- Floor of a spraying drone's closed centre box; 120 a year. Spray mist below.
- Datum: box centre, x right as seen from the front, y rear, angles from x.
- Six arm forks, 35 mm wide, at 0°, 60° and so on: M3 screws at radius 146 and 160, 14 mm either side of the arm's line.
- Each fork pulls outward with 480 N in the plate's plane.
- Six upright 1 mm panels, mid-plane 149 mm out at 30°, 90° and so on: three 16 mm tabs each, 48 mm apart.
- M3 screws for pillars at (±58, 30), (±40, -122); for legs at (±96, ±93), (±96, ±117).
- Press-in posts needing 4.2 mm holes: radius 50 at 30°, 150°, 270°; radius 79 at 210°; (±26, -75), (±26, -109).
- Filler tube, 73 mm outside: radius 108 at 27°.
- Antenna socket, 6.35 mm thread with a flat 2.7 mm from centre toward +x: (-128, -55).

Everything here is a hole or slot in one plane, so the part is a flat laser-cut sheet. I use 6061-T6, which is ductile enough for press-in posts; a carbon laminate would not hold them.

Four screws share a fork's 480 N, 120 N each. In 1.2 mm sheet that is 120 / (3 x 1.2) = 33 MPa of bearing pressure. The outline is a hexagon with blunt corners 166 mm out and 46 mm wide before their 6 mm rounding. That leaves 4.3 mm of metal between the outer fork holes and the edge.

The panel slots are 1.2 mm wide for 1 mm panels and 17.2 mm long, so their round ends clear the tabs' corners. The filler hole is 73.4 mm, which leaves a thin gap for sealant. The antenna hole is 6.55 mm with a flat, so the socket cannot turn while its nut is tightened.

The model, in CadQuery:

```python
"""Lower plate; x and y from the box's centre, z up from the plate's underside."""

import math
import cadquery as cq

CLEAR = {2.5: 2.9, 3: 3.4, 4: 4.5, 5: 5.5}
CLINCH_HOLE = 4.2  # for M3 self-clinching nuts and standoffs
ARM_ANGLES = [0, 60, 120, 180, 240, 300]
GAP_ANGLES = [a + 30 for a in ARM_ANGLES]
PLATE_T = 1.2
PANEL_T = 1
PLATE_R, PLATE_TIP, PLATE_CORNER = 166, 23, 6  # outline
PANEL_R = 149
TAB_XS, TAB_W, TAB_PLAY = [-48, 0, 48], 16, 0.2
HATCH_SIDE = [(26, 92), (80, -12), (80, -46), (40, -122)]
HATCH_POSTS = [(58, 30), HATCH_SIDE[3]]
FILLER_R, FILLER_ANGLE = 108, 27
WELL_D = 73
WELL_PLAY = 0.4
ANTENNA_AT = (-128, -55)
SMA_D = 6.35
SMA_FLAT = 2.7
SMA_PLAY = 0.2
FOLD_R = 178
FORK_SCREWS = [(x, y) for x in (-32, -18) for y in (-14, 14)]
HOOP_Y = 105
SADDLE_X = 96
SADDLE_SCREW = 12
MAIN_ANGLE = 210
PDB_SCREW_R = 50
PDB_SCREW_ANGLES = [30, 150, 270]
PDB_TAB_SCREW = 79
DRIVER_Y = -92
DRIVER_SCREWS = [(x, y) for x in (-26, 26) for y in (-17, 17)]


def polar(radius, angle):
    return radius * math.cos(math.radians(angle)), radius * math.sin(math.radians(angle))


def turned(spots, angle):
    c, s = polar(1, angle)
    return [(x * c - y * s, x * s + y * c) for x, y in spots]


def both_sides(spots):
    return [(s * x, y) for x, y in spots for s in (1, -1)]


FORK_HOLES = [spot for a in ARM_ANGLES for spot in turned([(FOLD_R + x, y) for x, y in FORK_SCREWS], a)]
SPACER_HOLES = both_sides(HATCH_POSTS)
HANGERS = [(x, y) for y in (-HOOP_Y, HOOP_Y) for x in (-SADDLE_X, SADDLE_X)]
SADDLE_HOLES = [(x, y + s) for x, y in HANGERS for s in (-SADDLE_SCREW, SADDLE_SCREW)]
PDB_HOLES, PDB_TAB_HOLE = [polar(PDB_SCREW_R, a) for a in PDB_SCREW_ANGLES], polar(PDB_TAB_SCREW, MAIN_ANGLE)
DRIVER_HOLES = [(x, DRIVER_Y + y) for x, y in DRIVER_SCREWS]
BOARD_HOLES = [*PDB_HOLES, PDB_TAB_HOLE, *DRIVER_HOLES]
FILLER = polar(FILLER_R, FILLER_ANGLE)


def plate_blank():
    """Six blunt corners for the arms, the filler's well, and the slots for the panels' tabs."""
    corners = [spot for a in ARM_ANGLES for spot in turned([(PLATE_R, -PLATE_TIP), (PLATE_R, PLATE_TIP)], a)]
    blank = (
        cq.Workplane("XY")
        .polyline(corners)
        .close()
        .extrude(PLATE_T)
        .edges("|Z")
        .fillet(PLATE_CORNER)
        .pushPoints([FILLER])
        .circle((WELL_D + WELL_PLAY) / 2)
        .cutBlind(PLATE_T)
    )
    slot_w = PANEL_T + TAB_PLAY
    for a in GAP_ANGLES:
        blank = (
            blank.pushPoints(turned([(PANEL_R, y) for y in TAB_XS], a))
            .slot2D(TAB_W + slot_w, slot_w, a + 90)
            .cutBlind(PLATE_T)
        )
    return blank


def sma_plan(play):
    """The antenna socket's thread with its flat, or with play the hole for it."""
    r = (SMA_D + play) / 2
    flat = SMA_FLAT + play / 2
    h = math.sqrt(r**2 - flat**2)
    return cq.Workplane("XY").moveTo(flat, h).threePointArc((-r, 0), (flat, -h)).close()


result = (
    plate_blank()
    .pushPoints([*FORK_HOLES, *SPACER_HOLES, *SADDLE_HOLES])
    .circle(CLEAR[3] / 2)
    .cutBlind(PLATE_T)
    .pushPoints(BOARD_HOLES)
    .circle(CLINCH_HOLE / 2)
    .cutBlind(PLATE_T)
    .cut(sma_plan(SMA_PLAY).extrude(PLATE_T).translate((*ANTENNA_AT, 0)))
)
```
